Two hollow cheeks carry a drone's camera, and each needs its outer side closed. The same cover should fit both ends: 120,000 a year.

Take the camera's pitch axis as datum, at the cheek's rim, with y pointing rearward. The rim's outline is a half circle of 10.8 mm radius in front; from its ends, straight edges run back to a rear edge at y 12.7, 17 mm high. The cheek is moulded in nylon with 30% glass fibre (PA6-GF30), and its wall is 1.2 mm thick at the rim.

On one side, two screw heads 3 mm wide come to within 0.1 mm of the rim plane at y 6.8, 6.2 mm above and below the axis. On both sides thin leads lie in the rear half and leave through a notch that is open to the rim; the cover has to close it. It carries no load beyond handling and is seen from outside.

Nothing loads this cover, so it is a plain ABS moulding, bonded to the rim without screws. The adhesive is a cyanoacrylate, which holds on ABS and on nylon; a solvent cement for ABS would not grip the cheek. The outline is the same above and below the axis, which lets one piece serve both ends when it is turned round.

The plate is 1.2 mm thick and follows the rim, with its outer edge drawn in by 0.6 mm. Its flat inner face closes the lead notch. Over the two screw heads a face without pockets would have less than 0.1 mm of room, which the tolerances of cheek, motor and screw can use up, and the cover would then rest on the heads instead of the rim. So two pockets 4 mm wide and 0.3 mm deep are sunk into the face at y 6.8, 6.2 mm above and below the axis. They give the heads almost 0.4 mm of room and leave the plate 0.9 mm thick there.

A lip 1.2 mm deep enters the cheek with about 0.1 mm of play and centres the cover while the adhesive sets. It runs round the front to y 3.5, where it stops short of the screw heads. The front part alone would not centre the cover: it is nearly a half circle about the pitch axis, so the cover could turn by almost 3°, which would put its rear edge 0.6 mm too high or too low, and could slip 0.4 mm rearward. So the lip starts again behind the screw heads, from y 9 round both rear corners, with a gap of 5 mm in the middle for the leads. This keeps the rear edge within 0.2 mm of its place. A shallow ring with a raised disc marks the pitch axis on the outside.

The part in FreeCAD (millimetres):

```python
"""End cap."""

import math
import FreeCAD as App
import Part
from FreeCAD import Vector

WALL = 1.2
DRAFT = 0.7
BARREL_R = 10.8
BRIDGE_Y = 11.3
YOKE_Z = 8.5
SCREWS = [(6.8, 6.2), (6.8, -6.2)]  # (y, z) of the screw heads under the cap


def lean(height, draft=DRAFT):
    return abs(height) * math.tan(math.radians(draft))


def block(x0, x1, y0, y1, z0, z1):
    return Part.makeBox(x1 - x0, y1 - y0, z1 - z0, Vector(x0, y0, z0))


def post(d, x0, x1, at=(0, 0), draft=DRAFT):
    """A boss or a core pin of diameter d at x0, narrower at x1."""
    return Part.makeCone(d / 2, d / 2 - lean(x1 - x0, draft), x1 - x0, Vector(x0, *at), Vector(1, 0, 0))


def pin(d, x0, x1, at=(0, 0)):
    return Part.makeCylinder(d / 2, x1 - x0, Vector(x0, *at), Vector(1, 0, 0))


def cheek_face(x, inset=0.0):
    """Side view (y, z) of the yoke's cheeks."""
    r, y, z = BARREL_R - inset, BRIDGE_Y + 1.4 - inset * 1.15, YOKE_Z - inset
    top, bottom = Vector(x, 0, r), Vector(x, 0, -r)
    low, high = Vector(x, y, -z), Vector(x, y, z)
    return Part.Wire([
        Part.Arc(top, Vector(x, -r, 0), bottom).toShape(),
        Part.LineSegment(bottom, low).toShape(),
        Part.LineSegment(low, high).toShape(),
        Part.LineSegment(high, top).toShape(),
    ])


def cheek(x0, x1, inset0=0.0, inset1=0.0):
    return Part.makeLoft([cheek_face(x0, inset0), cheek_face(x1, inset1)], True, True)


def make_end_cap():
    cap = cheek(0, WALL, 0, 0.6)
    # lip, with gaps for the screw heads and the leads
    lip = cheek(-1.2, 0, WALL + 0.15, WALL + 0.08)
    lip = lip.cut(cheek(-2, 0, WALL + 1, WALL + 1))
    lip = lip.cut(block(-2, 1, 3.5, 9, -20, 20))
    lip = lip.cut(block(-2, 1, 8, 20, -2.5, 2.5))
    cap = cap.fuse(lip)
    for at in SCREWS:
        cap = cap.cut(post(4, -0.1, 0.3, at))  # pockets over the screw heads
    cap = cap.cut(pin(8, WALL - 0.2, 2))
    return cap.fuse(post(5, WALL - 0.3, WALL + 0.2, draft=20))


result = make_end_cap()
Part.show(result)
```
